- Holds a navigation lidar level on top of a stacker's arch and closes the box round it from below. One per truck, 300 a year.
- Datum: x to the rear, y from the centre line, in mm.
- The arch's flat top spans x = 475 to 555. A 24 mm cable hole there is centred at x = 530, y = 0.
- The lidar weighs 2 kg. Its base is 108 x 108, centred at x = 610, with four M6 threads, 12 deep, at ±40 both ways, reached from below.
- The painted sheet box is lowered over the floor until it meets the arch's top. It has inner faces at y = ±76 and x = 507 and 676. It takes M4 screws from each side at x = 575 and 650, 5 above the arch.
- Indoors, with the truck's vibration.

The lidar stands behind the arch, so the floor has to reach out 120.5 mm past it. Weight hardly matters: 2 kg at 55 mm from the arch's edge is about 1 N m. The side screws decide the thickness. A 10 mm plate leaves 3 mm of steel above and below an M4 thread in its edge, so the box needs no separate lugs.

The plate is 168 x 151 mm, 0.5 mm smaller than the box's inside all round, with 4 mm radii at the rear corners. Four 6.6 mm holes take the lidar's screws from below, and a 24 mm hole continues the arch's cable way. That hole ends 14 mm before the lidar's base.

S235 welds well to the arch. The plate is laser-cut, bevelled and drilled, with the four edge holes tapped 10 mm deep.

A plate of the box's full 169 x 152 mm would jam in it, because four coats of paint at about 0.07 mm take 0.3 mm across. The 0.5 mm all round leaves 0.7 mm across for the box's folds.

A plain fillet weld on the arch would keep the box from seating, because its sheets come down to the arch close round the plate. So the plate's lower edge has a 4 mm bevel at 45° along the front and the first 45 mm of each side. The weld fills the bevel and is ground flush with the plate's edge. The bevel ends 20 mm before the first side thread, which it would otherwise cut into.

The model, in CadQuery:

```python
"""Lidar floor."""

import cadquery as cq

SIDES = (-1, 1)
PITCH = {3: 0.5, 4: 0.7, 5: 0.8, 6: 1, 8: 1.25, 10: 1.5, 12: 1.75, 16: 2, 20: 2.5, 24: 3}
CLEARANCE = {3: 3.4, 4: 4.5, 5: 5.5, 6: 6.6, 8: 9, 10: 11, 12: 13.5, 16: 17.5, 24: 25}
SHEET = 2
ARCH_TOP = 2028
LIDAR_WAY_X = 530
BOX_X = (505, 678)
BOX_Y = 78
BOX_FLOOR_T = 10
BOX_GAP = 0.5  # all round, for paint and folding
WELD_BEVEL, WELD_L = 4, 45  # the weld to the arch stays within the bevel, so that the box seats
LIDAR_X = 610
BOX_SCREWS, LIDAR_SCREWS = (575, 650), [(LIDAR_X + a * 40, b * 40) for a in SIDES for b in SIDES]
LIDAR_HOLE = 24


def blind_threads(body, points, plane, size, depth):
    """Threads into the body, along the plane's normal for a positive depth."""
    pitch = PITCH[size]
    way = 1 if depth > 0 else -1
    thread = cq.Workplane(plane).pushPoints(points).circle(size / 2).extrude(depth)
    drill = cq.Workplane(plane).pushPoints(points).circle((size - pitch) / 2).extrude(depth + way * 3 * pitch)
    return body.cut(thread).cut(drill)


front, rear, inner = BOX_X[0] + SHEET + BOX_GAP, BOX_X[1] - SHEET - BOX_GAP, BOX_Y - SHEET - BOX_GAP

# The length on the arch is bevelled below, at the front and both sides; the rest keeps its full edge for the threads.
bevelled = (
    cq.Workplane("XY", origin=(front, 0, ARCH_TOP))
    .box(WELD_L, 2 * inner, BOX_FLOOR_T, centered=(False, True, False))
    .faces("<Z")
    .edges("not >X")
    .chamfer(WELD_BEVEL)
)
rest = (
    cq.Workplane("XY", origin=(front + WELD_L, 0, ARCH_TOP))
    .box(rear - front - WELD_L, 2 * inner, BOX_FLOOR_T, centered=(False, True, False))
    .edges("|Z and >X")
    .fillet(4)
)
part = bevelled.union(rest)

lidar_holes = (
    cq.Workplane("XY", origin=(0, 0, ARCH_TOP))
    .pushPoints(LIDAR_SCREWS)
    .circle(CLEARANCE[6] / 2)
    .extrude(BOX_FLOOR_T)
    .moveTo(LIDAR_WAY_X, 0)
    .circle(LIDAR_HOLE / 2)
    .extrude(BOX_FLOOR_T)
)
part = part.cut(lidar_holes)

for s in SIDES:
    side = cq.Plane(origin=(0, s * inner, ARCH_TOP + BOX_FLOOR_T / 2), xDir=(1, 0, 0), normal=(0, -1, 0))
    part = blind_threads(part, [(x, 0) for x in BOX_SCREWS], side, 4, s * 10)

result = part
```
